This compound gear takes the motor's drive into a hobby servo's gear train. Heights in mm from the boss it rests on.

It turns on a fixed 1.5 steel pin at up to 2,800 rpm. The driving brass pinion has 11 teeth, module 0.3, 20°, shifted out by 0.35 module. Its axis is 9 away and its teeth span -0.5 to 1.5; the deck is at -0.4. The gear passes drive to an acetal homopolymer wheel of 50 teeth, module 0.3, 25°, shifted in by 0.3 module and with teeth a further 0.1 module thinner, then set 0.015 mm deeper and made 0.015 mm thinner again for heat, also 9 away, at heights 1.35 to 3.35. That wheel's rim overlaps this gear's larger diameter, so they must not touch.

The next gear on the pin rests on this one at 3.7. The reduction here is 49:11. Tooth forces at stall are 2 N in and 9 N out. It must run freely at 60 °C. We make 100,000 servos a year, with one in each.

At 9 N the small teeth see about 9 / (2 x 0.3 x 0.35) = 43 MPa. Unfilled acetal copolymer, which yields near 65, carries that and runs well on steel. It must be the copolymer, because the wheel it drives is homopolymer and acetal wears badly on its own kind.

The wheel has 49 teeth and is 0.9 mm thick, which 2 N allows and which keeps it 0.35 mm under the overlapping wheel. The 10-tooth pinion on top brings the height to 3.6 mm, so 0.1 mm of play remains below.

Between 20 and 60 °C the wheel's radius grows by 7.35 x 0.00011 x 40 = 0.03 mm. Its teeth are made that much thinner and set that much deeper.

It is moulded with a gate across the bore, so no flow fronts meet in the teeth. The bore is then drilled out and reamed to 1.53 mm and held to the teeth within 0.04 mm. The pinion's rim is only 0.45 mm thick; the steel pin backs it.

The part in FreeCAD (millimetres):

```python
"""First gear. Origin on the axis, in the underside, drawn 0.1 above the boss it rests on.

Constants that end in _Z are heights above the base of the servo's case, where the boss is at 25.
"""

from math import acos, cos, pi, radians, sin, tan

import FreeCAD as App
import Part
from FreeCAD import Vector

GEAR_PLAY = 0.03
END_PLAY = 0.1
MESH_1 = (0.3, 11, 49, 20, 0.35, 0)
MESH_2 = (0.3, 10, 50, 25, 0.3, 0.1)
BACKLASH = 0.03  # in each mesh, half from each gear; with the bores' play it makes 1 degree at the horn
WHEEL_1_EASE = 0.03
PIN_D = 1.5
PIN_LEAD_IN = 0.2
THRUST_Z = 25
GEAR_BORE = PIN_D + GEAR_PLAY
WHEEL_GAP = 0.35
GEAR_1_Z, GEAR_1_FACE = THRUST_Z + END_PLAY, 0.9
GEAR_2_Z = GEAR_1_Z + GEAR_1_FACE + WHEEL_GAP
GEAR_2_FACE = 2
GEAR_3_Z = GEAR_2_Z + GEAR_2_FACE + WHEEL_GAP
GEAR_1_H = GEAR_3_Z - GEAR_1_Z  # the third gear stands on the first


def polar(r, angle):
    return Vector(r * cos(angle), r * sin(angle), 0)


def spline(points):
    curve = Part.BSplineCurve()
    curve.interpolate(points)
    return curve.toShape()


def socket(d, mouth_z, floor_z, lead):
    """A round hole with a lead-in at its mouth, as a solid to cut away."""
    way = 1 if floor_z > mouth_z else -1
    points = [(0, mouth_z), (d / 2 + lead, mouth_z), (d / 2, mouth_z + way * lead), (d / 2, floor_z), (0, floor_z), (0, mouth_z)]
    section = Part.Face(Part.makePolygon([Vector(r, 0, z) for r, z in points]))
    return section.revolve(Vector(0, 0, 0), Vector(0, 0, 1), 360)


def gear_outline(module, teeth, pressure_angle, shift, thicker, z, turn=0):
    """Involute teeth with rounded roots; one tooth points along +x before the outline is turned."""
    pressure = radians(pressure_angle)
    pitch_r = module * teeth / 2
    base_r, tip_r, root_r = pitch_r * cos(pressure), pitch_r + module * (1 + shift), pitch_r - module * (1.25 - shift)
    foot_r = max(base_r, root_r + 0.35 * module)
    thickness = pi / 2 + 2 * shift * tan(pressure) + thicker - BACKLASH / module / 2
    radii = [foot_r + (tip_r - foot_r) * (k / 4) ** 1.5 for k in range(5)]
    flank = [(r, thickness / teeth + tan(pressure) - pressure - tan(acos(base_r / r)) + acos(base_r / r)) for r in radii]
    step = 2 * pi / teeth
    edges = []
    for k in range(teeth):
        middle = k * step + radians(turn)
        rising, falling = [polar(r, middle - half) for r, half in flank], [polar(r, middle + half) for r, half in flank]
        edges += [
            spline(rising),
            Part.Arc(rising[-1], polar(tip_r, middle), falling[-1]).toShape(),
            spline(falling),
            Part.Arc(falling[0], polar(root_r, middle + step / 2), polar(foot_r, middle + step - flank[0][1])).toShape(),
        ]
    return Part.Face(Part.Wire(edges)).translated(Vector(0, 0, z))


def pinion_outline(mesh, z):
    """It has a gap along +x if its wheel has a tooth along -x."""
    module, teeth, wheel_teeth, angle, shift, thicker = mesh
    return gear_outline(module, teeth, angle, shift, thicker, z, 0 if wheel_teeth % 2 else 180 / teeth)


def wheel_outline(mesh, z, ease=0):
    module, _, teeth, angle, shift, thicker = mesh
    return gear_outline(module, teeth, angle, -shift - ease / module, -thicker - ease / module, z)


def gear_bore(d, mouth_z, top):
    """The bore as reamed or as cored; its lead-in ends at the same diameter in both."""
    return socket(d, mouth_z, top, lead=PIN_LEAD_IN + (GEAR_BORE - d) / 2)


bore = GEAR_BORE

wheel = wheel_outline(MESH_1, 0, WHEEL_1_EASE).extrude(Vector(0, 0, GEAR_1_FACE))
pinion = pinion_outline(MESH_2, GEAR_1_FACE).extrude(Vector(0, 0, GEAR_1_H - GEAR_1_FACE))
gear = wheel.fuse(pinion).cut(gear_bore(bore, 0, GEAR_1_H))

result = gear
Part.show(result)
```
